A toy robot's left hand turns at the wrist, opens its fingers and holds a 10 g trinket. This is the palm's front half, thumb included.

Datum: wrist axis at the forearm's end face; x toward the back of the hand, depths downward, forward from the seam with the rear half.
- Forearm: end wall 1.6 mm thick, hole 5.25. It closes round the hand from two sides. A 5 × 1 mm rubber ring lies inside on that wall and must be squeezed to 0.75.
- Fingers: one block, 9.5 mm each side of the seam, on a front-to-back axis at x 2.8, depth 24.8. A 3 mm pin stands out 2.4 mm, with a 3 × 1 ring to be squeezed to 0.75. The closed fist's top is at depth 20.5; it opens 90°.
- Rear half: a screw from behind at x 4.5, depth 7.5, through a socket whose floor is 0.5 ahead of the seam.
- A shell covers the hand's back, its inside about 12.5 mm forward.

100,000 a year.

Wrist and fingers are both held by friction, so this half has to set the squeeze on two rubber rings. ABS, moulded front to back, places those faces accurately and forms the thumb in the same piece.

Half of a mushroom peg rises from the palm: a 5 mm stem with an 8 mm head. The head sits 0.75 mm above the forearm's inner wall, which is the ring's squeezed thickness, and the forearm traps it. The hand then turns all round and cannot pull out.

At the knuckle a round boss begins 10.25 mm from the seam, 0.75 mm beyond the finger block. Its blind 3.2 mm socket takes the pin, so closing the two palm halves traps the fingers without a separate axle.

The thumb is 7.4 mm deep, cored from the seam to even out its wall, and ends just above the closed fist. One 4.2 mm boss takes the screw from behind. The 10 g trinket, 0.1 N, loads none of this much.

The part in FreeCAD (millimetres):

```python
"""Left palm front. The wrist axis is z, and the forearm's end face lies at z = -73, so that a depth d below it is z = -73 - d.
The seam is y = 0, and forward is -y."""

import math
import FreeCAD as App
import Part
from FreeCAD import Vector

FRONT = Vector(0, -1, 0)
PLAN = Vector(0, 0, 1)
SHARP = 0
WALL = 1.6
DRAFT, CORE_DRAFT, SHUT_DRAFT = 1.5, 0.6, 3.5  # walls; bosses and cores; the edges of windows and posts, which the parting line climbs
SEAM = 0.12  # each rim stands back from the parting by this, so that the bosses bear
SCREW_PILOT, SCREW_BOSS = 1.55, 4.2  # for the palm's thread-forming screw
WRIST_Z = -73
KNUCKLE = (2.8, -97.8)
PEG_D, PEG_HEAD_D = 5, 8  # the wrist's mushroom peg
RING_SQUEEZED = 0.75
HAND = [(-72, 10, 13.3), (-77, 12.2, 13.7), (-82, 13.9, 13.9), (-90, 14.1, 13.9), (-95, 12.4, 13.9), (-103, 8.6, 13.9)]  # z, the back's x, half depth
PALM = [(-5.8, -73.05), (-8.9, -75.3), (-9.2, -78.8), (-6.6, -81.8), (-2.9, -83.6), (0, -87), (-0.8, -98), (17, -98), (17, -73.05)]
THUMB = [(-8.5, -77.5), (-10.8, -78.2), (-15.1, -83.2), (-13.6, -86.7), (-12.9, -90.5), (-9.3, -93.45), (-5.5, -93.45), (-5.6, -91.6), (-8.1, -87.1), (-5.7, -81.5)]
THUMB_CORE = [(-10.3, -80.3), (-13.2, -83.5), (-11.3, -89.7), (-8.2, -91.8), (-9.9, -87.2), (-8.2, -82.5)]
THUMB_T, THUMB_JOINT, PALM_SCREW = 7.4, (-11, -86.8), (4.5, -80.5, 0.5, 9.5)  # the screw: x, z, the boss's tip, the pilot's depth
KNUCKLE_R, KNUCKLE_PIN_D, FINGERS, FINGER_W = 4.3, 3, 4, 4.75
FINGER_TOP = -93.5


def tan(degrees):
    return math.tan(math.radians(degrees))


def mitres(outline):
    """How each corner moves when all sides move inward by 1."""
    points = [Vector(p[0], p[1], 0) for p in outline]
    sides = [b - a for a, b in zip(points, points[1:] + points[:1])]
    hand = math.copysign(1, sum(p.cross(s).z for p, s in zip(points, sides)))
    inward = [Vector(-s.y, s.x, 0).normalize() * hand for s in sides]
    return [(a + b) * (1 / max(1 + a.dot(b), 0.3)) for a, b in zip(inward[-1:] + inward, inward)]


def inset(outline, by):
    """The outline moved inward, by one amount or by one for each corner."""
    amounts = by if isinstance(by, list) else [by] * len(outline)
    return [(p[0] + m.x * d, p[1] + m.y * d, *p[2:]) for p, m, d in zip(outline, mitres(outline), amounts)]


def polygon(points):
    return Part.makePolygon(points + points[:1])


def prism(outline, start, end, draft=DRAFT, by=0.0):
    """An outline (x, z), true at depth start, drawn forward to end and narrowing by the draft."""
    near = [Vector(x, -start, z) for x, z in inset(outline, by)]
    far = [Vector(x, -end, z) for x, z in inset(outline, by + abs(end - start) * tan(draft))]
    return Part.makeLoft([polygon(near), polygon(far)], True, True)


def cone(at, d, tip, root, draft=CORE_DRAFT):
    """A boss or a cored hole: d across at its tip, growing by the draft toward its root."""
    base = Vector(at[0], -tip, at[1])
    direction = FRONT * math.copysign(1, root - tip)
    length = abs(root - tip)
    if not draft:
        return Part.makeCylinder(d / 2, length, base, direction)
    return Part.makeCone(d / 2, d / 2 + length * tan(draft), length, base, direction)


def turned(normal, at, profile):
    """A profile of (radius, depth) points turned about the normal through at."""
    section = polygon([at + Vector(r, 0, 0) + normal * depth for r, depth in profile])
    return Part.Face(section).revolve(at, normal, 360)


def flowing(points, corners):
    """A closed wire that creases at the SHARP points and flows past the others. The first point is SHARP."""
    edges, poles = [], [points[0]]
    for k in range(1, len(points) + 1):
        before, at, after, corner = points[k - 1], points[k % len(points)], points[(k + 1) % len(points)], corners[k % len(points)]
        if corner != SHARP:
            poles += [at + (before - at) * min(corner / (before - at).Length, 0.4), at, at + (after - at) * min(corner / (after - at).Length, 0.4)]
            continue
        poles.append(at)
        spans = len(poles) - 2
        if spans:
            curve = Part.BSplineCurve()
            curve.buildFromPolesMultsKnots(poles, [3] + [1] * (spans - 1) + [3], [i / spans for i in range(spans + 1)], False, 2)
        else:
            curve = Part.LineSegment(*poles)
        edges.append(curve.toShape())
        poles = [at]
    return Part.Wire(edges)


def spread(rows, count):
    """Rows at even steps, on curves that pass through the given ones and never overshoot them."""
    steps = [math.hypot(b[0] - a[0], max(abs(v - u) for u, v in zip(a[1:], b[1:]))) for a, b in zip(rows, rows[1:])]
    rates = [[(v - u) / h for u, v in zip(a, b)] for a, b, h in zip(rows, rows[1:], steps)]
    slopes = [rates[0], *([2 * p * q / (p + q) if p * q > 0 else 0 for p, q in zip(a, b)] for a, b in zip(rates, rates[1:])), rates[-1]]
    out = []
    for i in range(count):
        s, k = i * sum(steps) / (count - 1), 0
        while k < len(steps) - 1 and s > steps[k]:
            s, k = s - steps[k], k + 1
        t, h = s / steps[k], steps[k]
        out.append([(1 + 2 * t) * (1 - t) ** 2 * a + t * (1 - t) ** 2 * h * p + t * t * (3 - 2 * t) * b + t * t * (t - 1) * h * q for a, b, p, q in zip(rows[k], rows[k + 1], slopes[k], slopes[k + 1])])
    return out


def sculpt(rows, section, wall, count):
    """The room inside a smooth solid along z through rows of (z, the section's sizes), whose wall is given."""
    rows = spread(rows, count)
    rings, wires = [section(*row[1:]) for row in rows], []
    for k, ring in enumerate(rings):
        a, b = max(k - 1, 0), min(k + 1, count - 1)
        slopes = [Vector(q[0] - p[0], q[1] - p[1], 0).dot(m.normalize()) / (rows[b][0] - rows[a][0]) for p, q, m in zip(rings[a], rings[b], mitres(ring))]
        ring = inset(ring, [wall * min(math.hypot(1, slope), 2.6) for slope in slopes])
        wires.append(flowing([Vector(p[0], p[1], rows[k][0]) for p in ring], [p[2] for p in ring]))
    return Part.makeLoft(wires, True, False, False, 8)


def hand_body(wall):
    def section(back, half):
        front = [(back - 0.6, half - 4.2, 2), (back - 4.4, half - 0.4, 2), (-18, half, SHARP)]
        return [(back, 0, SHARP), *front, *((x, -y, c) for x, y, c in reversed(front))]

    return sculpt(HAND, section, wall, 9)


def screw_hole(screw):
    """A pilot hole with a lead-in in the boss."""
    x, z, tip, depth = screw
    r = SCREW_PILOT / 2
    return turned(FRONT, Vector(x, 0, z), [(0, tip - 1), (r + 0.35, tip - 1), (r + 0.35, tip), (r + 0.04, tip + 0.4), (r + 0.04 - depth * tan(CORE_DRAFT), tip + depth), (0, tip + depth)])


def make_left_palm_front():
    """The front half, with the thumb. It has half of the wrist peg and one socket for the fingers."""
    lug, floor = FINGERS * FINGER_W / 2 + RING_SQUEEZED, WRIST_Z + WALL + RING_SQUEEZED
    kx, kz = KNUCKLE
    peg, head = PEG_D / 2, PEG_HEAD_D / 2

    hollow = prism(PALM, -3, 15, CORE_DRAFT, WALL - 0.1).common(hand_body(2 * WALL - 0.2))
    hollow = hollow.fuse(prism([(-3, FINGER_TOP + 0.5), (kx + 2.2, FINGER_TOP + 0.5), (kx + KNUCKLE_R + 0.5, kz + 2), (kx + KNUCKLE_R + 0.5, kz - 5), (-3, kz - 5)], -1, lug, SHUT_DRAFT, -0.5))
    hollow = hollow.fuse(Part.makeBox(60, 20 + SEAM, 60, Vector(-30, -SEAM, -120)))
    hollow = hollow.fuse(prism(THUMB_CORE, -1, THUMB_T - WALL))
    hollow = hollow.cut(cone(PALM_SCREW, SCREW_BOSS, PALM_SCREW[2], 40))

    half = prism(PALM, -3, 15, CORE_DRAFT, -0.03).common(hand_body(WALL - 0.12))
    half = half.fuse(turned(PLAN, Vector(0, 0, 0), [(0, WRIST_Z - 1), (peg, WRIST_Z - 1), (peg, floor - 0.04), (head, floor + 0.06), (head, floor + 1.6), (0, floor + 1.9)]))
    half = half.fuse(prism(THUMB, 0, THUMB_T))
    half = half.fuse(cone(THUMB_JOINT, 3, THUMB_T + 0.7, THUMB_T - 0.2, 40))
    half = half.cut(hollow)
    half = half.fuse(turned(FRONT, Vector(kx, 0, kz), [(u, lug + d) for u, d in [(0, 0), (KNUCKLE_R, 0), (KNUCKLE_R, 1.9), (3.6, 1.9), (3.1, 2.6), (1.8, 3.1), (0, 3.2)]]))
    half = half.cut(cone(KNUCKLE, KNUCKLE_PIN_D + 0.2, lug + 1.8, lug - 1, 0))
    half = half.cut(screw_hole(PALM_SCREW))
    return half.removeSplitter()


result = make_left_palm_front()
Part.show(result)
```
